Please design the rotating body of a robot's drive wheel, which has its motor inside; 6,000 a year. Datum: the tyre's mid-plane, z outward, on the wheel's axis.

- Tyre: bore 108, 46 wide, centred, bonded.
- Magnet ring: 99.94 outside, z −11 to 15, bonded, entering from inboard.
- Ball bearing: 32 outside, z 13 to 22. It must locate the wheel both ways.
- Inboard cover: 122 across, face at z −28, spigot 99.96 and 3 long, six 3.4 holes on 57 radius.
- Outer end: closed by a rubber plug for a 26 hole. A screw head of 17.8 passes through it, as does an assembly mandrel.

The fixed stator inside is 89 across up to z 14, its windings 83 up to z 18, its centre 50 up to z 8. Nothing may pass z 29. The wheel carries up to 400 N and 12 N m.

The bearing seat and magnet bore must run true, but the rest is a bowl. I die cast it in A380 and turn only the seats, in which I leave stock.

The rim is 4 mm thick, between the 100 mm bore and the 108 mm tyre seat. A 1.5 mm step at z 15 stops the magnet ring. The end wall is 3.5 mm thick and starts at z 22.5, clear of the windings.

A central boss holds the bearing. Its seat is 31.988 mm, a light press fit, because the outer ring turns under the load. A lip at z 22 stops the bearing outward; a groove of 33.7 × 1.3 mm takes a circlip on the other side. The boss ends at z 9, 1 mm from the stator's centre.

Inboard, a flange of 122 mm and 5 mm thickness takes six M3 threads for the cover and backs the tyre's edge. The outer end stops at z 26, with its 26 mm hole. Cast inner walls are drafted.

CAD program (CadQuery, mm):

```python
"""Hub."""

import cadquery as cq

TYRE_W = 46
HUB_R, HUB_BORE_R, HUB_FLANGE_R, HUB_END, HUB_WALL = 54, 50, 61, 26, 3.5
HUB_FACE = -28
HUB_SCREW_R = 57
HUB_SCREWS = 6
MAGNET_Z = (-11, 15)
OUTER_BEARING, OUTER_BEARING_Z = (15, 32, 9, 20.4), 13  # 6002
BEARING_GRIP = 0.012
CIRCLIP, CIRCLIP_GROOVE, CIRCLIP_LAND = (33.7, 3.2, 1.2), 1.3, 2.7  # DIN 472 32 x 1.2: groove diameter, width, thickness
HUB_SEAT_R = (OUTER_BEARING[1] - BEARING_GRIP) / 2

OUTER_BEARING_END = OUTER_BEARING_Z + OUTER_BEARING[2]
GROOVE_Z = OUTER_BEARING_Z - CIRCLIP_GROOVE
HUB_BOSS_Z = GROOVE_Z - CIRCLIP_LAND
HUB_INSIDE = HUB_END - HUB_WALL
HUB_CAST_ROOM = [(48.5, MAGNET_Z[1]), (48.1, HUB_INSIDE - 1.5), (46.5, HUB_INSIDE), (22, HUB_INSIDE), (20.5, HUB_INSIDE - 1.5), (20, HUB_BOSS_Z)]
HUB_CAST_END = [(13.5, OUTER_BEARING_END), (13, HUB_END), (HUB_R - 3, HUB_END)]  # open for the mandrel and the end screw, then capped

seat, tyre = HUB_SEAT_R, TYRE_W / 2
outline = [
    (HUB_R, tyre), (HUB_R, -tyre), (HUB_FLANGE_R, -tyre), (HUB_FLANGE_R, HUB_FACE), (HUB_BORE_R + 0.5, HUB_FACE), (HUB_BORE_R, HUB_FACE + 0.5),
    (HUB_BORE_R, MAGNET_Z[1]), *HUB_CAST_ROOM, (seat + 0.5, HUB_BOSS_Z), (seat, HUB_BOSS_Z + 0.5), (seat, OUTER_BEARING_END), *HUB_CAST_END,
]
hub = cq.Workplane("XZ").polyline(outline).close().revolve(360, (0, 0, 0), (0, 1, 0))

groove = cq.Workplane("XY", origin=(0, 0, GROOVE_Z)).circle(CIRCLIP[0] / 2).extrude(CIRCLIP_GROOVE)
screw_holes = (
    cq.Workplane("XY", origin=(0, 0, HUB_FACE))
    .polarArray(HUB_SCREW_R, 0, 360, HUB_SCREWS)
    .circle(3 / 2)
    .extrude(-tyre - HUB_FACE)
)

result = hub.cut(groove).cut(screw_holes)
```
